- Purpose: close the lower end of a welding table's leg and pass the leg's load to a threaded boss in its centre.
- Above it stands a square S235 tube, 80 × 80 with a 4 mm wall and 8 mm outer corners. The two are welded together from outside, and the joint is dressed smooth.
- The boss enters from below. Its shank is 37.2 in diameter, and a collar of 44 bears against the underside and is welded there.
- Load: 8.5 kN, down through the tube's wall and up through the collar. Count on no help from the welds.
- The leg is powder-coated and lives among spatter and grinding dust.
- 800 a year are needed, cheaply.

The load comes down at the tube's wall and goes up at the collar, so the part works as a ring in bending, and thickness is the main choice. For a loose ring of these proportions the peak stress is about 1.6 F / t². At 8 mm that is 1.6 × 8,500 / 64 ≈ 210 N/mm², just under the 235 of S235. In the same sum 6 mm plate goes well past yield.

S235 welds readily to the tube and is cheap. The laser cuts outline and hole in one go.

The outline repeats the tube's, 80 square with 8 mm corners, so the butt weld round it can be dressed flush. The 38 mm hole leaves the boss 0.4 mm all round, and the collar still overlaps the plate by 3 mm.

The model, in CadQuery:

```python
"""End plate. The tube stands on it, flush all round."""

import cadquery as cq

TUBE = 80
TUBE_R = 8
LEG_PLATE_T = 8
BOSS_D = 38

end = (
    cq.Workplane("XY")
    .rect(TUBE, TUBE)
    .extrude(LEG_PLATE_T)
    .edges("|Z")
    .fillet(TUBE_R)
    .faces(">Z")
    .workplane(origin=(0, 0, 0))
    .hole(BOSS_D)
)

result = end
```
